Under a pump's deck, a coil spring pulls the barrel clamp's post down. We need the piece that takes the spring's lower end and also limits how far the post can be lifted.

Measure down from the underside of the aluminium block in which the post slides. The post is 6.3 mm in diameter. A retaining clip, 11 mm across, sits on it with its upper face 69 mm down when the clamp is closed. The post must rise 45 mm and then stop against the end of its bronze bush, 6.35 mm inside and 8 mm outside, which lies flush with the block's underside. The spring goes round the post, between the block and this piece: 11.5 mm outside, 9.9 mm inside, 16 mm long when solid, pushing with 8.5 to 17 N. The user also turns the post.

If somebody lifts the pump by its clamp, the stop carries 40 N. It should not clack or scratch. One per pump, 400 a year.

Travel fixes the length: 69 − 45 = 24 mm. A sleeve of that length, standing on the clip, meets the bush exactly when the post has risen 45 mm, so no separate stop is needed.

The sleeve is 9 mm outside, with a 0.3 mm chamfer at the top. Its end therefore covers nearly the whole ring of the bush, and it leaves 0.45 mm all round inside the spring, whose lowest 22 mm it keeps straight. With the clamp closed, the 45 mm of spring above it can bow until they touch the post, 1.8 mm away; that stretch shrinks to nothing at full lift. Where they touch, steel rubs on steel as the post turns or rises, and can scratch. Travel leaves no room for a longer sleeve, so the post must be greased. At the foot a 12 mm flange, 2 mm thick, carries the spring. At full lift 22 mm remain for the coils, more than their 16 mm solid length.

Acetal lands quietly on bronze and lets the post turn without its clip grinding on the spring's lower end. Its 6.5 mm bore slips over the post. Even with the pump hanging from it, the 17 mm² that touch the bush see only 40/17 = 2.4 MPa. Turning from rod suits 400 a year, since a mould would never pay.

The part in OpenSCAD (millimetres):

```openscad
// Spring seat. z = 0 is the flange's underside, which rests on the clip, and z points up to the block.
//
// AXIS_H and CLIP_Z (the clip's lower face) count from an axis 16 mm above the block's underside.

$fn = 96;

AXIS_H = 16;
LEAD_IN = 0.3;
CLAMP_LIFT = 45;
CLIP_Z = -85.7;
CLIP_T = 0.7;
SEAT_FLANGE = [12, 2];
SEAT_D = 9;
SEAT_BORE = 6.5;
SEAT_L = -AXIS_H - CLAMP_LIFT - CLIP_Z - CLIP_T;
eps = 0.01;

module seat() {
    difference() {
        rotate_extrude()
            polygon([
                [0, 0],
                [SEAT_FLANGE[0] / 2, 0],
                [SEAT_FLANGE[0] / 2, SEAT_FLANGE[1]],
                [SEAT_D / 2, SEAT_FLANGE[1]],
                [SEAT_D / 2, SEAT_L - LEAD_IN],
                [SEAT_D / 2 - LEAD_IN, SEAT_L],
                [0, SEAT_L]
            ]);
        translate([0, 0, -eps])
            cylinder(d = SEAT_BORE, h = SEAT_L + 2 * eps);
    }
}

seat();
```
